Inside a robot's forearm, an air hose and a cable, 5.8 mm each, lie side by side along the middle of a shaft that spins at up to 330 rpm. Something must stand still between them and the shaft, whose bore is 22 mm.

The rear support is a plastic bush with a 19.9 mm bore, 7 mm deep, ending in a step; call that step zero. The front support is a 20.3 mm bore in the wrist casting, from 696 to 709, where it steps down to 18 mm. The wrist casting turns round the part, slowly, by up to 400 degrees each way. The forearm is often level, and nothing can be held in between. Some grease gets in. 150 a year.

Both supports point to a 20 mm tube: tight in the bush, which keeps it from turning, and loose in the casting that turns round it. That leaves 1 mm to the spinning shaft.

So the first question is sag over 689 mm without support. In acetal, a tube with a 1 mm wall would hang by more than half the gap with the lines in it. In steel it is about 0.03 mm. I take stainless 304 tube, 20 x 1 mm, which needs no coating that could flake onto the lines.

The 18 mm bore takes the two lines, 11.6 mm side by side, with room to twist, and meets the casting's 18 mm hole without a step. Sawn to 708 mm, the tube has 1 mm of play lengthwise, so it is never squeezed between its two stops. Both cut ends need deburring, inside for the lines, and outside for the bush and for the casting, which turns only 0.15 mm away.

The second question is how straight the tube is. As bought it may be bowed by 1.5 mm a metre, which is 1.1 mm over 708 mm, and would rub on the shaft. So each cut tube is rolled on a flat plate, and is used only if a 0.4 mm feeler gauge won't pass under its middle. With that bow, the sag, and the 0.15 mm by which the front end can drop, which counts half at the middle, about 0.5 mm of the gap is left there.

The part in OpenSCAD (millimetres):

```openscad
// Guard tube. It keeps the tool lines off the inner shaft, which spins round them.

$fn = 96;
eps = 0.01;

FOREARM = 795;
BRACKET_Z = 20;
GUARD_D = 20;
GUARD_BORE = 18;
GUARD_Z0 = BRACKET_Z - 3;
GUARD_Z1 = -69;

module ring(inside, outside, z0, z1) {
    translate([0, 0, z0])
        difference() {
            cylinder(d = outside, h = z1 - z0);
            translate([0, 0, -eps])
                cylinder(d = inside, h = z1 - z0 + 2 * eps);
        }
}

GUARD_L = FOREARM + GUARD_Z1 - GUARD_Z0 - 1;

ring(GUARD_BORE, GUARD_D, 0, GUARD_L);
```
